A servo's second reduction wheel turns about a fixed post, but its teeth must lie well below the pinion that it drives. Levels in mm above the deck, radii from the wheel's axis.
- Driving pinion: 15 teeth, module 0.3, 20°, shift 0.6, centres 10.5 apart, free for meshing from level 1.2 to 2.8. Reduction 3.73:1, backlash 0.05.
- Post: 7.5 across to level 5.25, then a 6.5 collar to 5.65.
- Carried pinion: 12 teeth, module 0.3, shift 0.4, ground to 3.9 across from level 5.7 to 8.0, with a shoulder at 8.0. It has its own bearings.
- Chamber wall: radius 8.6 at the nearest. Screw heads reach level 0.8.
- Above level 2.95 another gear comes within radius 6.75; a wheel passes over at 8.25.
- 0.5 N·m at stall, 944 rpm, greased; 1,500 a year.

The teeth belong near the deck and the carried pinion above the post, so the wheel becomes a hat: a toothed brim, a hollow crown over the post, and a roof that holds the pinion.

The reduction gives 56 teeth. A shift of −1.07 fits them to 10.5 mm centres and makes the tips 16.76 mm, 0.2 mm inside the chamber wall. The brim is 1.25 mm thick, at level 1.45 to 2.7.

The crown is 10.2 mm outside and 8.1 inside. That clears the post by 0.3 mm and the neighbouring gear by 1.65 mm, with a 1.05 mm wall. The roof is 2 mm thick and ends at level 8.0, 0.25 mm under the passing wheel.

Its toothed hole grips the pinion's tips by 0.01 mm and takes the torque on the flanks. The piece is turned from 16MnCr5, broached, hobbed and case hardened. The roof's top is then ground, since the pinion's shoulder seats there.

CAD program (CadQuery, mm):

```python
"""Second wheel, standing on the underside of its brim: z = 0 is level 1.45 above the deck.

The constants that end in _Z are levels from 2.5 below the deck.
"""

import math
import cadquery as cq

LEAD = 0.3  # lead-in of seats
STAGES = [(0.3, (10, 0.45), (61, -0.92)), (0.3, (15, 0.6), (56, -1.07)), (0.3, (12, 0.4), (58, -0.4)), (0.5, (12, 0.5), (39, -0.5))]
BACKLASH = [0.05, 0.05, 0.03, 0.02]  # of each mesh
WHEEL_Z = [(2.7, 3.7), (3.95, 5.2), (10.75, 13.5), (5.45, 10.5)]  # faces of the four wheels
STUB_D = {1: 4.9, 2: 3.9, 3: 6.6}  # a pinion's teeth are ground down to this where they are pressed into a wheel
STUB_HOLE_D = {1: 4.2, 2: 3.2, 3: 5.4}  # pilot of the wheel's toothed hole
STUB_PRESS, STUB_FLANK_PLAY, STUB_MOUTH = 0.01, 0.02, 0.1  # tight on the tips only; the hole is countersunk to beyond them
CROWN_D, CROWN_BORE, CROWN_ROOF_Z, CROWN_Z = 10.2, 8.1, 8.5, 10.5  # the hat-shaped second wheel


def polar(r, a):
    return r * math.cos(a), r * math.sin(a)


def turned(points):
    """The solid of a closed (radius, z) profile."""
    return cq.Workplane("XZ").polyline(points).close().revolve(360, (0, 0, 0), (0, 1, 0))


def seat(d, mouth, floor, lead=LEAD):
    """The room of a flat-bottomed bore with a lead-in at its mouth."""
    way = math.copysign(1, floor - mouth)
    return turned([(0, mouth), (d / 2 + lead, mouth), (d / 2, mouth + way * lead), (d / 2, floor), (0, floor)])


def countersink(d, mouth, way):
    """The room of a 90 degree cone that is d across at its mouth."""
    return turned([(0, mouth), (d / 2, mouth), (0, mouth + way * d / 2)])


def wheel_teeth(stage):
    module, _, wheel = STAGES[stage]
    return module, *wheel, BACKLASH[stage], 20


def tip_d(gear):
    module, teeth, shift, *_ = gear
    return round(module * (teeth + 2 + 2 * shift), 2)


def root_d(gear):
    module, teeth, shift, *_ = gear
    return module * (teeth - 2.5 + 2 * shift)


def half_tooth(gear, r):
    """Half the angle that an involute tooth spans at radius r."""
    module, teeth, shift, thinning, angle = gear
    pressure = math.radians(angle)
    local = math.acos(min(1, module * teeth / 2 * math.cos(pressure) / r))
    return (math.pi / 2 + 2 * shift * math.tan(pressure) - thinning / module) / teeth + math.tan(pressure) - pressure - math.tan(local) + local


def gear_outline(gear, outside=None):
    """Involute teeth, the first on +X."""
    teeth, root, tip = gear[1], root_d(gear) / 2, (outside or tip_d(gear)) / 2
    flank = [(r, half_tooth(gear, r)) for r in (root + (tip - root) * k / 6 for k in range(7))]
    pitch = 2 * math.pi / teeth
    outline = cq.Workplane("XY").moveTo(*polar(root, -flank[0][1]))
    for a in (i * pitch for i in range(teeth)):
        rise = [polar(r, a - h) for r, h in flank]
        fall = [polar(r, a + h) for r, h in flank[::-1]]
        outline = (
            outline.spline(rise[1:], includeCurrent=True)
            .threePointArc(polar(tip, a), fall[0])
            .spline(fall[1:], includeCurrent=True)
            .threePointArc(polar(root, a + pitch / 2), polar(root, a + pitch - flank[0][1]))
        )
    return outline.close()


def stub_socket(stage):
    """Teeth, pilot and outside diameter of the hole that a pinion is pressed into."""
    module, pinion, _ = STAGES[stage]
    return (module, *pinion, -STUB_FLANK_PLAY, 20), STUB_HOLE_D[stage], STUB_D[stage] - STUB_PRESS


def stub_mouth_d(stage):
    return STUB_D[stage] + 2 * STUB_MOUTH


def toothed_hole(gear, pilot, outside, depth):
    bore = cq.Workplane("XY").circle(pilot / 2).extrude(depth)
    return gear_outline(gear, outside).extrude(depth).union(bore)


def length(levels):
    return round(levels[1] - levels[0], 3)


base = WHEEL_Z[1][0]
crown = cq.Workplane("XY").circle(CROWN_D / 2).extrude(CROWN_Z - base).faces(">Z").edges().chamfer(LEAD)
hat = (
    gear_outline(wheel_teeth(1))
    .extrude(length(WHEEL_Z[1]))
    .union(crown)
    .cut(seat(CROWN_BORE, 0, CROWN_ROOF_Z - base))
    .cut(toothed_hole(*stub_socket(2), CROWN_Z - base))
    .cut(countersink(stub_mouth_d(2), CROWN_Z - base, -1))
)

result = hat
```
